Fingers must not reach a mains-powered fan heater through the vent by which it blows into a printing chamber. I need a guard that lies between the chamber's wall and the heater's air duct, and stands a 50 N push from a fingertip.

All places are from the heater's middle, seen from the chamber. The vent is an obround 52 x 16 mm, its middle 27 to the right. The duct's rim is 86 x 64, its middle 9 to the right, round a channel 81 x 36. Four M4 studs on a rectangle 44 wide and 52 high pass through wall, guard and duct. The heater's parts reach 90 °C. Keep the vent as open as you can. 300 a year.

Safety and air flow pull against each other here, so the bars must be thin and still strong. I run them upright, across the vent's short side, where they span only 16 mm.

If one bar takes the whole 50 N, its ends held, it sees 50 x 16 / 8 = 100 N·mm. A bar 1.6 wide in 1.52 mm sheet then carries 100 / (1.6 x 1.52² / 6) = 162 MPa, below the 205 at which 304 stainless yields. Bars along the vent's 52 mm would see over three times as much, and bend.

Eight slots of 4.8 x 16 keep a finger out. About 550 mm² stays open, after the vent's round ends and the duct's wall have taken their share.

The vent ends 1 mm beyond the duct's rim, so the plate is 94 wide and reaches 3 mm past the vent. The studs clamp it. It is cut by laser, tumbled and powder coated.

The part in CadQuery (millimetres):

```python
"""Heater guard. Stainless, clamped between wall and heater duct. Each of its short bars bears 63 N, and 550 mm2 of the vent stay open."""

import cadquery as cq

SIDES = (-1, 1)


def pair(x, *rows):
    """Places at -x and +x in each row."""
    return [(s * x, v) for v in rows for s in SIDES]


def four(a, b, at=(0, 0)):
    """The corners of a rectangle a x b."""
    return [(at[0] + s * a / 2, at[1] + t * b / 2) for t in SIDES for s in SIDES]


CLEAR = {3: 3.4, 4: 4.5, 5: 5.5, 6: 6.6, 8: 9, 10: 11}
THIN = 1.52
LOW_VENTS = pair(95, 630)
LOW_VENT = (52, 16)
GUARD_W, GUARD_SLOTS, GUARD_SLOT, GUARD_BAR = 94, 8, 4.8, 1.6
HEATER_X = -122
HEATER_STUDS = four(44, 52)
DUCT_OFFSET = 9
DUCT_OUTSIDE = (86, 64, 5)

slots = (
    cq.Workplane("XZ")
    .center(LOW_VENTS[0][0] - HEATER_X, 0)
    .rarray(GUARD_SLOT + GUARD_BAR, 1, GUARD_SLOTS, 1)
    .rect(GUARD_SLOT, LOW_VENT[1])
    .extrude(-THIN)
    .edges("|Y")
    .fillet(1)
)

studs = cq.Workplane("XZ").pushPoints(HEATER_STUDS).circle(CLEAR[4] / 2).extrude(-THIN)

guard = (
    cq.Workplane("XZ")
    .center(DUCT_OFFSET, 0)
    .rect(GUARD_W, DUCT_OUTSIDE[1])
    .extrude(-THIN)
    .edges("|Y")
    .fillet(DUCT_OUTSIDE[2])
    .cut(slots)
    .cut(studs)
)

result = guard
```
